From below, this piece clamps a foam wing and a spine against a strap above them.

Datum: the spine's axis at the line of the two screws; x sideways, y along the spine, z up; mm.
- Foam: 4 thick, z −6 to −2, present from y 1.9 onward; elsewhere a window 9 wide. It may be squeezed by up to a quarter.
- Spine: 2.0 square, to be pressed upward firmly whatever the foam does.
- Strap: underside at z −2.2. A groove for the spine runs along y, 2.4 wide at the underside, with its roof at z 1. Spigots 2.4 in diameter and 1.7 long point down at x ±2.5, y 0. A slot 1.8 wide and 5.6 long lies across at y −6, open up to z 0.5.
- Screws: 1.4 x 6 with heads 2.7 wide and 1.15 high, entering from below through the spigots. Their heads must not scrape on the floor.
- Hard landing: 8 N down from the spine.
- The airplane weighs 24 g; 100,000 pieces a year.

The spine must be tight even if the foam varies, so the screws should stop on the spine and not on the strap. Two saddles rise from the plate to the spine's underside, and the bosses end 0.3 mm short of the strap. Tightening then always loads the tube.

The plate is 9.6 x 18.5 mm, moulded in nylon. Its top sits 0.8 mm into the foam, which with the strap's own squeeze makes a quarter of the thickness. It is only 0.8 mm thick, stiffened by a 2.2 mm deep skirt round a hollow underside. The screw heads sit in that hollow, 0.25 mm above the skirt's edge, so they do not touch the floor.

The two bosses are 3.8 mm wide and pass the window together with barely 0.1 mm a side. Their 2.6 mm bores take the strap's spigots. Two 1.6 mm pins enter the strap's slot, so the halves cannot turn against each other. Everything draws straight, in a two-plate mould.

The part in FreeCAD (millimetres):

```python
"""Mount plate."""

from math import radians, tan

import FreeCAD as App
import Part
from FreeCAD import Vector

DRAFT = 1  # degrees, on the skirt's outside; posts, blocks and the hollow have 0.6 of it
CLEAR_D = 1.6
SPINE_W = 2
FOAM_T = 4
WING_TOP = -2
MOUNT_W, MOUNT_LONG, MOUNT_SHORT, MOUNT_T = 9.6, 10, 8.5, 0.8
STRAP_SQUEEZE, PLATE_SQUEEZE = 0.2, 0.8  # together a quarter of the foam
MOUNT_SCREW_X, MOUNT_PIN_X, MOUNT_PIN_Y, MOUNT_PIN_D = 2.5, 1.9, -6, 1.6
STRAP_Z, PLATE_Z = WING_TOP - STRAP_SQUEEZE, WING_TOP - FOAM_T + PLATE_SQUEEZE
STRAP_SOCKET_TOP = 1.2
SPIGOT_D, SPIGOT_L, SPIGOT_PLAY, PLATE_BOSS_D, PLATE_SKIRT, SKIRT_T = 2.4, 1.7, 0.2, 3.8, 2.2, 0.7
CLAMP_GAP = 0.3  # left between strap and plate, so that the screws always draw them onto the spine


def sideways(profile, width):
    """A side profile (station, height), drawn out across the airplane."""
    points = [Vector(-width / 2, y, z) for y, z in profile]
    return Part.Face(Part.makePolygon(points + points[:1])).extrude(Vector(width, 0, 0))


def rounded_rectangle(y, z, width, length, radius):
    """A wire with round corners, centred on x = 0."""
    dx, dy = width / 2 - radius, length / 2 - radius
    arcs = [
        Part.makeCircle(radius, Vector(sx * dx, y + sy * dy, z), Vector(0, 0, 1), start, start + 90)
        for sx, sy, start in ((1, 1, 0), (-1, 1, 90), (-1, -1, 180), (1, -1, 270))
    ]
    edges = []
    for arc, following in zip(arcs, arcs[1:] + arcs[:1]):
        edges += [arc, Part.makeLine(arc.Vertexes[-1].Point, following.Vertexes[0].Point)]
    return Part.Wire(edges)


def tapered(x, y, width, length, root, end):
    """A rib or block that narrows by the draft from the height of its root to that of its end."""
    wires = []
    for z, less in ((root, 0), (end, 2 * abs(end - root) * tan(radians(DRAFT * 0.6)))):
        dx, dy = (width - less) / 2, (length - less) / 2
        points = [Vector(x + sx * dx, y + sy * dy, z) for sx, sy in ((-1, -1), (1, -1), (1, 1), (-1, 1))]
        wires.append(Part.makePolygon(points + points[:1]))
    return Part.makeLoft(wires, True, True)


def post(x, y, d, end, root):
    """A round post, or the pin of a hole, of diameter d at its end, which widens by the draft toward its root."""
    height = abs(root - end)
    return Part.makeCone(d / 2, d / 2 + height * tan(radians(DRAFT * 0.6)), height,
                         Vector(x, y, end), Vector(0, 0, root - end))


def make_mount_plate():
    """Lies under the wing; its two saddles press the spine into the strap's groove."""
    under, middle, length = PLATE_Z - MOUNT_T, (MOUNT_LONG - MOUNT_SHORT) / 2, MOUNT_LONG + MOUNT_SHORT
    skirt_end = PLATE_Z - PLATE_SKIRT
    inset = PLATE_SKIRT * tan(radians(DRAFT))
    plate = Part.makeLoft([
        rounded_rectangle(middle, PLATE_Z, MOUNT_W, length, 0.8),
        rounded_rectangle(middle, skirt_end, MOUNT_W - 2 * inset, length - 2 * inset, 0.8 - inset),
    ], True, True)
    plate = plate.cut(tapered(0, middle, MOUNT_W - 2 * SKIRT_T, length - 2 * SKIRT_T, skirt_end, under))
    plate = plate.cut(sideways([(-MOUNT_SHORT, under), (-MOUNT_SHORT, skirt_end), (4 - MOUNT_SHORT, skirt_end)], MOUNT_W + 1))

    pin_top = STRAP_SOCKET_TOP - 0.7 - CLAMP_GAP
    posts = []
    for x in (-1, 1):
        posts.append(post(x * MOUNT_SCREW_X, 0, PLATE_BOSS_D, STRAP_Z - CLAMP_GAP, PLATE_Z))
        posts.append(post(x * MOUNT_PIN_X, MOUNT_PIN_Y, MOUNT_PIN_D, pin_top, PLATE_Z))
    plate = plate.multiFuse(posts).removeSplitter()
    plate = plate.makeChamfer(0.35, [e for e in plate.Edges if abs(e.CenterOfMass.z - pin_top) < 0.01])

    plate = plate.multiFuse([
        tapered(0, MOUNT_PIN_Y, 2 * MOUNT_PIN_X, 1, PLATE_Z, -SPINE_W / 2),
        tapered(0, 0, SPINE_W - 0.1, 1.8, PLATE_Z, -SPINE_W / 2),
    ]).removeSplitter()

    depth = SPIGOT_L + CLAMP_GAP
    for x in (-MOUNT_SCREW_X, MOUNT_SCREW_X):
        plate = plate.cut(Part.makeCylinder((SPIGOT_D + SPIGOT_PLAY) / 2, depth, Vector(x, 0, STRAP_Z - depth)))
        plate = plate.cut(post(x, 0, CLEAR_D, STRAP_Z - SPIGOT_L, under))
    return plate.removeSplitter()


result = make_mount_plate()
Part.show(result)
```
